This link carries a knee brace's motor unit. Datum: knee axis and the link's outer face; 90° points up the thigh.
- Motor unit, outside: 86 mm across; eight M3 screws on a 74 mm circle, from 22.5°; 3 mm dowel at 180°. Its face stays 0.2 mm outside the datum. Its bearing, 55 mm across, stands 2 mm past the datum and must be clamped.
- Shaft seal: 47 mm outside, 4 mm wide.
- The lower link turns 6.5 mm inside the datum.
- Two 8 x 12 mm stop pins at radius 34, at 90° and 270°, reach 12 mm inward.
- Sleeve, outside: 40 mm wide, 100 to 209 mm up; M3 screws at x = ±16.3, heights 107, 159 and 203.
- Cuff, inside: M4 at 104.5 and 161.5 mm. Guide pin, 3 mm, at 148.
- Cable post: M4 at (-7.1, 56.6).
- Load: bending of 17 N m at the axis, rising to 35 at 133 mm.
- 40 a year.

The lower link leaves 6.5 mm, so the plate is 6 mm thick with 0.5 to spare. That thickness is just used up at the axis: a recess 55 mm wide and 2 deep takes the bearing's ring, and a 47 mm bore through the other 4 mm takes the seal. The shoulder between them clamps the ring when the eight screws are tightened, as the 0.2 mm left between plate and motor unit makes the ring take their force. Their heads are countersunk on the inner side, since nothing may stand into the gap.

The stop pins are pressed into holes of 7.97 mm. A lead-in on the inner side lets them start straight.

Below the sleeve's seat the link narrows to 26 mm. At the cable post's hole, its weakest section, it carries 25 N m: 25,000 / 510 = 49 MPa. Radii of 12 mm lead into the 86 mm hub.

7075 is chosen for its threads, which are only 6 mm long. Holes are milled from the inner face; then the plate is turned over for the bearing's and seal's seats and the outline.

CAD program (OpenSCAD, mm):

```openscad
// Thigh link. Carries the drive, and clamps the outer ring of its crossed roller bearing.

$fn = 96;
FN_LARGE = 192;  // hub and bearing seat
eps = 0.01;

LOWER_AT = 133;
PLATE = 6;
LEAD_IN = 0.3;
PIN_PRESS = 0.03;
SUNK_D = 6.72;  // M3 head, ISO 10642
CLEAR_D = 3.4;  // M3
DOWEL = 3;
DOWEL_SEAT = 2.98;
DRIVE_D = 86;
HARNESS_ANGLE = 86;
CARRIER_D = 40;
ROLLER = [30, 55, 10];
ROLLER_Z = -2;
OUTPUT_SEAL = [CARRIER_D, 47, 4];  // lip seal G 40 x 47 x 4: it keeps in the lithium grease of gears and rollers
MOUNT_R = 37;
MOUNT_SCREWS = 8;
MOUNT_DOWEL_ANGLE = 180;
NECK_W = 26;
NECK_BLEND = 12;
LINK_CORNER = 4;
LINK_BORE = OUTPUT_SEAL[1];
STOP_R = 34;
STOP_PIN = 8;
SOFT_PIN_ANGLE = 90;
HARD_PIN_ANGLE = 270;
HARNESS_D = 6;
CLIP_LEG = 8;
HARNESS_CLIP_R = 56;
GUIDE_PIN_Y = 15;
SLEEVE_W = 40;
BLOCK_L = 66;
SLEEVE_END = 76;
SLEEVE_SCREW_X = 16.3;
BLOCK_SCREW_Y = 26;
END_SCREW_Y = 70;
CUFF_SCREW_Y = 28.5;
ROLLER_RECESS = -ROLLER_Z;

function polar(radius, angle) = [radius * cos(angle), radius * sin(angle)];

MOUNT_HOLES = [for (k = [0 : MOUNT_SCREWS - 1]) polar(MOUNT_R, (k + 0.5) * 360 / MOUNT_SCREWS)];
MOUNT_DOWEL = polar(MOUNT_R, MOUNT_DOWEL_ANGLE);
STOP_HOLES = [for (a = [SOFT_PIN_ANGLE, HARD_PIN_ANGLE]) polar(STOP_R, a)];
clip_reach = HARNESS_D / 2 + CLIP_LEG;  // from the cable to the screw

// A round hub, a neck, and the seat of a sleeve.
module thigh_outline() {
    start = LOWER_AT - BLOCK_L / 2;
    neck = start - 10;
    end = LOWER_AT + SLEEVE_END;

    offset(r = LINK_CORNER) offset(delta = -LINK_CORNER)
        offset(r = -NECK_BLEND) offset(delta = NECK_BLEND)
            union() {
                circle(d = DRIVE_D, $fn = FN_LARGE);
                polygon([
                    [-NECK_W / 2, 0], [-NECK_W / 2, neck],
                    [-SLEEVE_W / 2, start], [-SLEEVE_W / 2, end],
                    [SLEEVE_W / 2, end], [SLEEVE_W / 2, start],
                    [NECK_W / 2, neck], [NECK_W / 2, 0]
                ]);
            }
}

// Tapped holes for sleeve and cuff, and the seat of the pin that ends the bar's travel.
module station_holes() {
    translate([0, LOWER_AT]) {
        for (x = [-1, 1], y = [-BLOCK_SCREW_Y, BLOCK_SCREW_Y, END_SCREW_Y])
            translate([x * SLEEVE_SCREW_X, y]) circle(d = 3);
        for (y = [-CUFF_SCREW_Y, CUFF_SCREW_Y])
            translate([0, y]) circle(d = 4);
        translate([0, GUIDE_PIN_Y]) circle(d = DOWEL_SEAT);
    }
}

// Seat of the roller bearing's outer ring, and the bore below it.
module bearing_seat() {
    seat = ROLLER[1] / 2;
    bore = LINK_BORE / 2;
    rotate_extrude($fn = FN_LARGE)
        polygon([
            [0, eps], [seat + LEAD_IN, eps], [seat + LEAD_IN, 0],
            [seat, -LEAD_IN], [seat, -ROLLER_RECESS],
            [bore + LEAD_IN, -ROLLER_RECESS], [bore, -ROLLER_RECESS - LEAD_IN],
            [bore, -PLATE - eps], [0, -PLATE - eps]
        ]);
}

// Through hole with a 90 degree countersink in the underside.
module countersunk_hole(r, sink_r) {
    translate([0, 0, -PLATE])
        rotate_extrude()
            polygon([
                [0, -eps], [sink_r + eps, -eps], [r, sink_r - r],
                [r, PLATE + eps], [0, PLATE + eps]
            ]);
}

difference() {
    translate([0, 0, -PLATE])
        linear_extrude(height = PLATE)
            difference() {
                thigh_outline();
                station_holes();
                translate(MOUNT_DOWEL) circle(d = DOWEL);
                rotate(HARNESS_ANGLE)
                    translate([HARNESS_CLIP_R, clip_reach]) circle(d = 4);
            }

    bearing_seat();

    for (p = MOUNT_HOLES)
        translate(p) countersunk_hole(CLEAR_D / 2, SUNK_D / 2);

    for (p = STOP_HOLES)
        translate(p) countersunk_hole((STOP_PIN - PIN_PRESS) / 2, STOP_PIN / 2 + LEAD_IN);
}
```
